Eight pistons of a pipette hang on one bar, the outermost 31.5 mm from its middle. Your part guides the bar on a fixed central shaft. An outer piston may shift by no more than 0.05 mm when the bar tips.

Heights are from the underside of the bar's web. The web is 2.5 mm thick, in PEI, with a 4.94 mm hole. The shaft is ground stainless, 2.48 mm. When the bar is lowest, a fixed block comes up to −3.8; when it is highest, the shaft's head comes down to 13.9. Below the web there is room for 5.8 mm across.

A steel push tube, 6 mm outside, stands on the web. Its socket is 5.03 mm across and 11.2 deep, and must be joined to your part. It pushes with up to 15 N and pulls with up to 12 N.

The stroke is 15 mm, lightly greased, for years of daily use. 6,000 a year.

Length is what keeps the bar square. With 0.02 mm of play, a 12 mm bush would let an outer piston shift 0.02 / 12 × 31.5 = 0.053 mm, which is too much. The room allows 17.7 mm; I use 17, from −3.6 to 13.4, and the shift falls to 0.037 mm. The limit is reached at 0.05 × 17 / 31.5 = 0.027 mm of play. An H7 bore, up to 2.51 mm, would pass it, with 0.03 / 17 × 31.5 = 0.056 mm, so the bore's tolerance lies below the nominal size: 2.49 to 2.50 mm. The 0.007 mm left is for the shaft's tolerance and for wear.

Free-cutting brass runs well on ground stainless, and turns to a fine finish. The bush is turned, knurled, drilled, reamed with a 2.49 mm reamer (a 2.5 mm H7 one cuts too wide) and parted off in one chucking, so bore and outside stay concentric.

The body is 5 mm across. It presses into the web's 4.94 mm hole and leaves a film of 0.03 mm on the diameter for retaining compound in the tube's socket. The tube pushes on the web directly. When it pulls, a 5.5 mm flange below the web carries the load, so the knurl need not do it alone. A chamfer at the upper end leads the bush into web and tube.

The model, in CadQuery:

```python
"""Guide bush. Knurled into the bar; its length keeps the bar square"""

import cadquery as cq

SHAFT_D = 2.5
BUSH_D, BUSH_L, BUSH_FLANGE_D, BUSH_FLANGE = 5, 17, 5.5, 3.6

r, top = BUSH_D / 2, BUSH_L - BUSH_FLANGE

# (radius, z) points, turned about Z
result = (
    cq.Workplane("XZ")
    .polyline([
        (SHAFT_D / 2, -BUSH_FLANGE),
        (BUSH_FLANGE_D / 2, -BUSH_FLANGE),
        (BUSH_FLANGE_D / 2, 0),
        (r, 0),
        (r, top - 0.5),
        (r - 0.2, top),
        (SHAFT_D / 2, top),
    ])
    .close()
    .revolve(360, (0, 0, 0), (0, 1, 0))
)
```
